Please design the chassis plate of a small wooden rover kit, 20,000 a year. Datum: centre line above the front axle, y rearward.

- Axle brackets, from below: tongues 9.5 × 2.5 mm, lengthwise, at x ±25.8, y 0 and 76.
- Head posts, from above: tongues 8 × 2.5, lengthwise, at x ±8.6, y −4.6.
- Wing, from above: tongues 6 × 2.5, crosswise, at x ±7.8 and ±22.7, y 39.25.
- All tongues are 2.2 long. Screw heads must bear on your plate, not on them.
- Motor, on top: 6.5 mm boss at y 15.35, M2 screws at x ±8.5. Its 6.5 mm worm enters from above.
- Gear: 26 mm across, 1.5 thick, centred 11 mm below your underside at y 0, floating 0.4 mm sideways.
- Wheels: 32 mm across, inner rims at x ±31.45, same float.
- Battery holder: 58 × 31, centred at y 66.

A child's hand presses 50 N midway between the axles. Used indoors and in dry sun.

The plate spans 76 mm between axles and is weakest across the wing's four mortises. Those leave 61 − 4 × 6.1 = 36.6 mm of wood. In 2.5 mm plywood the hand gives 950 / (36.6 × 2.5² / 6) = 25 MPa, under half of basswood's strength along the grain, so the face grain runs lengthwise. The same thickness hides the 2.2 mm tongues by 0.3 mm, and screw heads bear on the deck.

Laser cutting makes every opening in one pass, so their positions agree. Mortises are 0.1 mm over the tongues. The motor's hole is 6.6 mm: it lets the worm through, then centres the boss and so sets the gear mesh.

The gear rises 2 mm into the plate, inside a 4.2 mm wide slot that leaves 0.95 mm beside it at full float. A width of 61 mm clears the wheels by 0.55 mm in the same way. Each end reaches 17 mm past its axle, 1 mm beyond the tyres, so a wall meets wood before the wheels. Corners are rounded to 6 mm.

The model, in FreeCAD:

```python
"""Deck."""

import FreeCAD as App
import Part
from FreeCAD import Vector

ply = 2.5  # set to the measured thickness of each batch; the mortises follow it
mortise_play = 0.1
motor_screw_hole = 2.4
wheelbase = 76
deck_w, deck_overhang, deck_r = 61, 17, 6
deck_l = wheelbase + 2 * deck_overhang  # the rear end mirrors the front one
gear_slot_w, gear_slot_l, gear_slot_y = 4.2, 21, -1.1  # its rear end lies under the motor
bracket_x = 25.8
bracket_tenon = 9.5
module = 0.5
gear_teeth = 50
centre_play = 0.1  # the play of the motor's boss, the brackets and the axle adds 0.2 each way; the contact ratio stays over 1.2
worm_d = 6.5
motor_y = (module * gear_teeth + worm_d - 2 * module) / 2 + centre_play
motor_boss_d = 6.5
motor_boss_play = 0.1
motor_screw_x = 8.5
post_x = 8.6
post_y = -4.6
post_tenon = 8
wing_y = wheelbase / 2 + ply / 2
wing_screw_xs = (7.8, 22.7)
wing_tenon = 6
SIDES = (-1, 1)


def mortises(length, angle, *places):
    """Makes the cutters of mortises, their length at that angle to x."""
    l, w = length + mortise_play, ply + mortise_play
    box = Part.makeBox(l, w, ply, Vector(-l / 2, -w / 2, 0))
    box = box.rotated(Vector(0, 0, 0), Vector(0, 0, 1), angle)
    return [box.translated(Vector(x, y, 0)) for x, y in places]


def slot(length, width, y):
    """Makes the cutter of a round-ended slot along y, centred on x = 0."""
    r = width / 2
    low, high = y - length / 2 + r, y + length / 2 - r
    edges = [
        Part.LineSegment(Vector(r, low, 0), Vector(r, high, 0)).toShape(),
        Part.Arc(Vector(r, high, 0), Vector(0, high + r, 0), Vector(-r, high, 0)).toShape(),
        Part.LineSegment(Vector(-r, high, 0), Vector(-r, low, 0)).toShape(),
        Part.Arc(Vector(-r, low, 0), Vector(0, low - r, 0), Vector(r, low, 0)).toShape(),
    ]
    return Part.Face(Part.Wire(edges)).extrude(Vector(0, 0, ply))


deck = Part.makeBox(deck_w, deck_l, ply, Vector(-deck_w / 2, -deck_overhang, 0))
deck = deck.makeFillet(deck_r, [e for e in deck.Edges if e.BoundBox.ZLength > ply / 2])

cutters = mortises(bracket_tenon, 90, *[(s * bracket_x, y) for s in SIDES for y in (0, wheelbase)])
cutters += mortises(post_tenon, 90, *[(s * post_x, post_y) for s in SIDES])
cutters += mortises(wing_tenon, 0, *[(s * x, wing_y) for s in SIDES for x in wing_screw_xs])
cutters.append(slot(gear_slot_l, gear_slot_w, gear_slot_y))
# Pilot hole for the boss of a 300-size motor, which sets the mesh, and holes for its two M2 screws
cutters.append(Part.makeCylinder((motor_boss_d + motor_boss_play) / 2, ply, Vector(0, motor_y, 0)))
for s in SIDES:
    cutters.append(Part.makeCylinder(motor_screw_hole / 2, ply, Vector(s * motor_screw_x, motor_y, 0)))

result = deck.cut(cutters)
Part.show(result)
```
